The lowest opening of a vacuum pump needs a cap that also holds the bearing's oil felts. It is taken out every 15,000 h or so. Heights are from the pump's underside, which may stand on a flat plate.
- Opening in the base: Ø50.5 up to 3.5, a smooth Ø44 up to 10, then an M42 × 1 thread.
- Above: a threaded retaining ring, with its underside at 20. The cap should keep it from working loose.
- Felts: a pile 15 high, Ø34.5, with an 18 mm hole. They must be squeezed lightly, so that they neither turn nor rattle, and they end against the retaining ring.
- A nut spins inside the felts, down to 13.
- Key: tubular, with two Ø3 pins, 28 apart.

Outside is air, inside rough vacuum and oil. We need 1,500 a year.

It is a threaded cup that must seal at 1 bar, about 150 N over the Ø44 land. I turn it from 6061-T6.

The cup's bore is Ø34, and its floor is at 5.5. That squeezes the felts by 0.5 across, and by 0.5 along in the 14.5 below the retaining ring. The floor also stays 7.5 clear of the spinning nut.

A 1.5 mm O-ring sits in a groove of root Ø41.7, so the smooth land squeezes it by 23%. The Ø50 rim stops at 3.5 and lies 0.5 inside the pump's underside, so the pump stands flat. The top ends at 19.8, and the 0.2 left keeps the retaining ring from backing out.

The floor is 5 thick, because the two key holes go 2.5 into it and must not break through.

CAD program (CadQuery, mm):

```python
"""Oil cap."""

import cadquery as cq

CAP_THREAD = (42, 1)
PLAY = 0.1
SEAL_DEPTH = 1.15
PIN_D = 3
PIN_DEPTH = 2.5
CAP_PINS = 28  # pin spanner holes
SUPPORT_Z = 26
RETAINER_H = 6
CAP_D, CAP_SEAT, CAP_LAND, CAP_SEAL_Z, CAP_BORE = 50, 3.5, 44, 6.5, 34
CAP_TOP = SUPPORT_Z - RETAINER_H - 0.2  # the rim keeps the retainer from backing out
FELT_Z = 5.5
CAP_BOTTOM = 0.5
LAND_TOP = 9
CAP_GROOVE = (CAP_LAND - 2 * SEAL_DEPTH, CAP_LAND, CAP_SEAL_Z - 1, 2)
CAP_RELIEF = (CAP_THREAD[0] - 1.5, CAP_THREAD[0], LAND_TOP, 2)


def disc(d, bottom, top):
    return cq.Workplane("XY").workplane(offset=bottom).circle(d / 2).extrude(top - bottom)


def ring(d1, d2, z, height):
    return cq.Workplane("XY").workplane(offset=z).circle(d2 / 2).circle(d1 / 2).extrude(height)


flange = disc(CAP_D, CAP_BOTTOM, CAP_SEAT).faces("<Z").edges().chamfer(0.4)
land = disc(CAP_LAND - PLAY, CAP_SEAT, LAND_TOP).faces(">Z").edges().chamfer(0.3)
neck = disc(CAP_THREAD[0], LAND_TOP, CAP_TOP).faces(">Z").edges().chamfer(1)

pins = (
    cq.Workplane("XY")
    .workplane(offset=CAP_BOTTOM)
    .polarArray(CAP_PINS / 2, 0, 360, 2)
    .circle(PIN_D / 2)
    .extrude(PIN_DEPTH)
)

result = (
    flange.union(land)
    .union(neck)
    .cut(disc(CAP_BORE, FELT_Z, CAP_TOP))
    .faces(">Z")
    .edges(cq.selectors.RadiusNthSelector(0))
    .chamfer(0.5)
    .cut(ring(*CAP_GROOVE))
    .cut(ring(*CAP_RELIEF))
    .cut(pins)
)
```
